Behind a robot's wrist motor the housing is open, and the hole must be closed against splashes while staying easy to reach. The housing's rear face is 58 mm wide and 52 mm high, with a 41 mm square opening, its corners rounded to 5.2 mm, and four M3 threads, 5.5 mm deep, at 49 mm across and 42 mm up; foam 0.7 mm thick when squeezed lies on it, and the motor ends 3 mm inside. The face is 41 mm behind the axis on which the wrist bends, and the fork it swings in comes as close as 61 mm to that axis. Make 400 a year; no load acts on the part.

A flat plate is enough, since the motor stays 3 mm inside the face. I cut it to the housing's own 58 × 52 mm, with 2 mm corner radii, so that no edge stands out as the wrist swings.

Thickness is kept to 1.5 mm. With the foam, the outer corner then lies √(43.2² + 26²) = 50.4 mm from the bend axis, over 10 mm clear of the fork. The sheet is still stiff enough to press soft foam between screws 42 to 49 mm apart. Low button heads keep the screws within the same room.

The four 3.4 mm holes leave about 3.9 mm between hole and opening for the foam to seal on.

5052-H32 is light, which counts at the end of an arm, and resists corrosion. It is laser cut and powder coated, with no bends and no tool.

The part in build123d (millimetres):

```python
"""Tail cap."""

import math
from dataclasses import dataclass
from functools import cache
from build123d import *

PITCH = {2.5: 0.45, 3: 0.5, 4: 0.7, 5: 0.8, 6: 1, 8: 1.25}
CLEARANCE = {2.5: 2.9, 3: 3.4, 4: 4.5, 5: 5.5, 8: 9, 10: 11}
DRILL_POINT = 140
LID_THICK = 1.5
WRIST_HALF = 29
WRIST_TAIL = 26
TAIL_SPOTS = [(y, z) for y in (-24.5, 24.5) for z in (-21, 21)]


def top(z, x=0, y=0):
    return Plane((x, y, z), (1, 0, 0), (0, 0, 1))


def polygon(points, radius=0):
    with BuildSketch() as sketch:
        add(Face(Wire.make_polygon([(*p, 0) for p in points])))
        if radius:
            fillet(sketch.vertices(), radius)
    return sketch.face()


def oblong(u0, u1, v0, v1, radius=0):
    return polygon([(u0, v0), (u1, v0), (u1, v1), (u0, v1)], radius)


def plate(width, height, radius=0):
    return oblong(-width / 2, width / 2, -height / 2, height / 2, radius)


def disc(d, at=(0, 0)):
    return Face(Wire.make_circle(d / 2, top(0, *at)))


def chamfered(profile):
    """A turned profile of (diameter, z) or (diameter, z, chamfer) as points (r, z)."""
    points, out = [Vector(p[0] / 2, p[1]) for p in profile], []
    for k, p in enumerate(profile):
        here = points[k]
        out += [here + (points[(k + way) % len(points)] - here).normalized() * p[2] for way in (-1, 1)] if len(p) > 2 else [here]
    return [(p.X, p.Y) for p in out]


def half_section(profile):
    return Plane.XZ * polygon(chamfered(profile))


def turned(profile, plane=Plane.XY):
    return plane * Solid.revolve(half_section(profile), 360, Axis.Z)


@dataclass
class Holes:
    """A pattern of drilled, tapped or reamed holes, with a countersink or a counterbore (diameter, depth)."""
    mouth: Plane
    spots: list
    d: float
    depth: float
    kind: str = "drilled"
    through: bool = True
    sink: float = 0
    well: tuple = ()
    point: float = DRILL_POINT
    spare: int = 3  # pitches that the drill goes past a blind thread

    @property
    def drill(self):
        return self.d - {"drilled": 0, "reamed": 0.2, "tapped": PITCH.get(self.d, 0)}[self.kind]

    @property
    def drill_depth(self):
        return self.depth + (0 if self.through or self.kind == "drilled" else self.spare * PITCH[self.d] if self.kind == "tapped" else 1)

    def solids(self):
        point = self.drill / 2 / math.tan(math.radians(self.point / 2))
        end = [(0, -self.depth)] if self.through else [(0, -self.drill_depth - point)] + [(self.drill, -self.drill_depth), (self.drill, -self.depth)] * (self.kind != "drilled")
        lip = [(self.d, (self.d - self.sink) / 2), (self.sink, 0)] if self.sink else [(self.d, -self.well[1]), (self.well[0], -self.well[1]), (self.well[0], 0)] if self.well else [(self.d, 0)]
        hole = turned([*end, (self.d, -self.depth), *lip, (0, 0)])
        return [place * hole for place in self.places()]

    def places(self, height=0):
        return [self.mouth.location * Pos(u, v, height) for u, v in self.spots]


def machine(cuts):
    """Takes the machined features out of the piece that is being built, a few at a time."""
    holes = [s for cut in cuts.values() if type(cut) is Holes for s in cut.solids()]
    for cut in cuts.values():
        if type(cut) is not Holes:
            add(cut.solids(), mode=Mode.SUBTRACT)
    if holes:
        add(holes, mode=Mode.SUBTRACT)


def pierced(outline, *openings):
    with BuildSketch() as blank:
        add(outline)
        add(list(openings), mode=Mode.SUBTRACT)
    return blank.face()


def holes_at(spots, d):
    return [disc(d, spot) for spot in spots]


def sheet_piece(blank, thickness, cuts=None):
    with BuildPart() as piece:
        extrude(blank, thickness, dir=(0, 0, 1))
        machine(cuts or {})
    return piece.part


def tail_cap_blank():
    return pierced(plate(2 * WRIST_HALF, 2 * WRIST_TAIL, 2), *holes_at(TAIL_SPOTS, CLEARANCE[3]))


@cache
def make_tail_cap():
    return sheet_piece(tail_cap_blank(), LID_THICK)


result = make_tail_cap()
```
